An electrical cabinet has two large removable side panels of 1.9 mm steel sheet, 950 x 1122 mm, which would drum and bow by themselves. A frame of two upright and two level bars is welded inside each. This part is the level bar.

- The panel overlaps an opening 906 mm wide and 1078 mm high, with corners of 8 mm radius. The frame sits inside this opening.
- The uprights are 1039 mm long and end against the level bars, which leaves 19.5 mm at top and bottom.
- While the panel is being screwed on, the lower bar rests on the opening's edge and carries the whole panel, about 20 kg. This edge is 1.5 mm sheet and lies right against the panel.
- Eight M5 screws hold the panel, through 5.5 mm holes.
- Four bars a machine, 480 a year.
- The bar is painted with the panel.

The bar has to stiffen thin sheet and stand on an edge, within 19.5 mm of height. Square steel tube of 19 mm with a 1.6 mm wall fits that. It has a flat face for the weld to the sheet, with 0.5 mm of play left over the sill. An angle would be lighter, but twists more easily.

The sill is only 1.5 mm thick, so the tube rests on it with its 3 mm corner radius, 0.4 mm above its flat underside. With the play, the resting panel hangs 0.9 mm low, but its 5.5 mm holes give an M5 screw only 0.25 mm. Through round holes of that size, the screws don't go in unless the panel is lifted. The panel's designer is therefore asked to cut all eight as upright slots of 5.5 x 7.5 mm, which give 1.25 mm up and down. The bar itself stays the same.

Length is 886 mm, which leaves 10 mm at each side of the opening. That also keeps the square ends clear of the 8 mm corner radii.

Its load of about 200 N is spread along the sill, so strength isn't a question. Each bar weighs 0.73 kg. The tube is sawn square at both ends and has no holes, so top and bottom bars are the same piece. S235 takes the short welds to thin sheet well.

The model, in FreeCAD:

```python
"""Side door rail, drawn upright along z about its middle; in the panel it lies level."""

import FreeCAD as App
import Part
from FreeCAD import Vector
import math

DOOR_TUBE = 19.05
DOOR_TUBE_WALL = 1.6
DOOR_TUBE_R = 3
DOOR_RAIL_L = 886


def rounded_rectangle(w, h, radius, z):
    """Face of a w by h rectangle with round corners, centred on the z axis."""
    x, y = w / 2, h / 2
    k = radius * (1 - math.sqrt(0.5))
    # each corner: start, middle and end of its arc, counter-clockwise
    corners = [
        (Vector(x, y - radius, z), Vector(x - k, y - k, z), Vector(x - radius, y, z)),
        (Vector(-x + radius, y, z), Vector(-x + k, y - k, z), Vector(-x, y - radius, z)),
        (Vector(-x, -y + radius, z), Vector(-x + k, -y + k, z), Vector(-x + radius, -y, z)),
        (Vector(x - radius, -y, z), Vector(x - k, -y + k, z), Vector(x, -y + radius, z)),
    ]
    edges = []
    for i, (start, middle, end) in enumerate(corners):
        edges.append(Part.Arc(start, middle, end).toShape())
        edges.append(Part.LineSegment(end, corners[(i + 1) % 4][0]).toShape())
    return Part.Face(Part.Wire(edges))


def hollow_section(w, h, wall, radius, z):
    outer = rounded_rectangle(w, h, radius, z)
    inner = rounded_rectangle(w - 2 * wall, h - 2 * wall, radius - wall, z)
    return outer.cut(inner)


reach = DOOR_RAIL_L

section = hollow_section(DOOR_TUBE, DOOR_TUBE, DOOR_TUBE_WALL, DOOR_TUBE_R, -reach / 2)
tube = section.extrude(Vector(0, 0, reach))

result = tube
Part.show(result)
```
